A 65 kg drone stands on four splayed tube legs. This part joins the top of one leg to a level plate under the body.

1. Datum: the point where the leg's axis meets the plate's underside. The leg leans 20 degrees from plumb.
2. The leg is a phenolic laminate tube, 30 mm outside and 27 inside. It ends 20.5 mm below the datum, measured along its axis. Its wall has three 3.4 mm holes for M3 screws: two lie 45 mm below the datum on the same axis, on opposite sides, square to the plane of the lean, and one lies 60 mm below it, on the side that faces the drone's middle.
3. The plate has two holes for countersunk M5 screws, 9 mm to each side of the datum, on a line square to the plane of the lean. The screws reach 9 mm below the plate.
4. Load: 160 N upward at the foot, 240 mm to the side of the datum, with the foot free to slide.
5. Outdoor use, wet ground.
6. 400 a year.

The foot load makes 160 N x 0.24 m = 38 N m at the plate. I bore the cup in drawn 35 mm bar of 6061-T6, so the outside needs no machining.

The 30.2 mm bore leaves 0.1 mm all round for glue and holds 47.5 mm of the tube. Its 2.4 mm wall sees about 38,400 / 1,876 = 20 MPa. Three M3 threads through the wall take screws whose tips stand in the tube, as a safeguard if the glue fails.

The top is cut at 20 degrees on an angle plate, so it sits flat under the level plate. The two M5 threads are square to that face, not in line with the bore. The 38 N m pulls on them with about 1.0 kN each, on a lever of half the face. A solid end, 20 mm long on the axis, gives them 10.5 mm of thread and still closes the bore. The part is anodised against the wet.

CAD program (CadQuery, mm):

```python
"""Leg cup. z = 0 is the middle of its slanted face."""

import math
import cadquery as cq


def sin(degrees):
    return math.sin(math.radians(degrees))


def cos(degrees):
    return math.cos(math.radians(degrees))


def tan(degrees):
    return math.tan(math.radians(degrees))


UP = (0, 0, 1)
RIGHT = (1, 0, 0)
AFT = (0, 1, 0)
FORE = (0, -1, 0)
BOTH = (1, -1)
PITCH = 0.8  # ISO coarse thread, M5
BOND = 0.2

SPLAY = 20
LEG_D = 30
COLLAR_D = 35
CUP_L, CUP_FLOOR, CUP_BOLT_Y, CUP_SCREWS = 68, 20, 9, [(-60, RIGHT), (-45, FORE), (-45, AFT)]
PLUMB = (-sin(SPLAY), 0, cos(SPLAY))
SLANT = cq.Plane(origin=(0, 0, 0), xDir=(cos(SPLAY), 0, sin(SPLAY)), normal=PLUMB)

cup = (
    cq.Workplane("XY", origin=(0, 0, -CUP_L))
    .circle(COLLAR_D / 2)
    .extrude(CUP_L + 10)
    .cut(cq.Workplane("XY", origin=(0, 0, -CUP_L)).circle((LEG_D + BOND) / 2).extrude(CUP_L - CUP_FLOOR))
    .faces("<Z")
    .edges()
    .chamfer(0.4)
)

# the slanted face
cup = cup.cut(cq.Workplane(SLANT).rect(2 * COLLAR_D, 2 * COLLAR_D).extrude(COLLAR_D))

# a blind thread has its core hole 2.5 pitches deeper
r, depth = 5 / 2, 10.5
core, end = r - PITCH / 2, depth + 2.5 * PITCH
tap = (
    cq.Workplane("XZ")
    .polyline([(0, 0.3), (r, 0.3), (r, -depth), (core, -depth), (core, -end), (0, -end - core * tan(20))])
    .close()
    .revolve(360, (0, 0, 0), (0, 1, 0))
    .val()
)
cup = cup.cut(
    cq.Workplane(SLANT)
    .pushPoints([(0, s * CUP_BOLT_Y) for s in BOTH])
    .eachpoint(lambda loc: tap.moved(loc))
)

# screw holes square to the tube, each through one side of its wall
for z, side in CUP_SCREWS:
    screw = cq.Workplane(cq.Plane(origin=(0, 0, z), xDir=UP, normal=side))
    cup = cup.cut(screw.workplane(offset=COLLAR_D / 2 - 4).circle(3 / 2).extrude(4 + 0.3))

result = cup
```
